Fuses and relays at 230 V lie under this cover, which a technician lifts off at service and which otherwise keeps hands out. It closes the left part of a case top 260 mm deep. Taking the case's left front corner as datum, a second cover begins at a seam 218 mm to the right, where a 0.5 mm gap is wanted. Flat ledges 18 mm deep support the front, rear and left edges, but their outer 3 mm is rounded by bends; a bar supports the seam. M4 threads lie 13 and 212 mm to the right, 9 and 251 mm back, and may be off by some tenths after bending and welding. The cover must be earthed, through a lead on an M6 stud under it, 50 mm to the right and 35 mm back. A hand may lean on it with 200 N. Indoor air, wiped with diluted alcohol; 400 a year.

A flat plate is enough here, because the case supports all four edges. It is 1.5 mm DC01, laser cut and powder coated, and weighs 0.64 kg. The earth stud is a bought part that the program does not draw. It is welded on before coating, and its thread and contact face are masked. Without it, a loose 230 V wire could make the whole cover live, since the paint insulates it from the case.

If the ledges at front and rear carried the hand alone, 200 N over the 224 mm between them would give about 139 MPa across the full width. The other two edges share the load, so the real figure is lower.

The cover measures 214.75 x 254 mm with 1 mm corners. It stops 3 mm inside the case's edges, where the bends begin, so it lies on flat metal, and it leaves half of the 0.5 mm gap at the seam. The four holes are 5.5 mm for M4 screws. That gives 0.75 mm of play all round for the scatter of bends and welds, and a 9 mm washer still covers the hole.

CAD program (build123d, mm):

```python
"""Service cover.

x = 0 is the middle of the case, 200 mm to the right of its left front corner;
y = 0 is the case's front, and z = 0 the cover's underside.
"""

from build123d import *

LENGTH = 400
DEPTH = 260  # of the case, front to rear
SHEET, BEND_R = 1.5, 1.5
EDGE = SHEET + BEND_R  # the cover stops where the case's bends begin
END_X = LENGTH / 2
MID_Y = DEPTH / 2
SPLIT_X, SPLIT_GAP, COVER_R = 18, 0.5, 1  # seam between the covers; the case is for indoors and has no seal
INSET, SPLIT_INSET = 9, 6  # screws from the case's front and rear edges, and from the seam
SERVICE_SCREWS_X = (-187, SPLIT_X - SPLIT_INSET)
COVER_HOLE = 5.5  # takes up the scatter of bends and welds


def cover_screws(xs):
    return [(x, y) for x in xs for y in (INSET, DEPTH - INSET)]


left = EDGE - END_X
right = SPLIT_X - SPLIT_GAP / 2
screws_x = SERVICE_SCREWS_X

with BuildPart() as plate:
    with BuildSketch():
        with Locations(((left + right) / 2, MID_Y)):
            RectangleRounded(right - left, DEPTH - 2 * EDGE, COVER_R)
        with Locations(cover_screws(screws_x)):
            Circle(COVER_HOLE / 2, mode=Mode.SUBTRACT)
    extrude(amount=SHEET)

result = plate.part
```
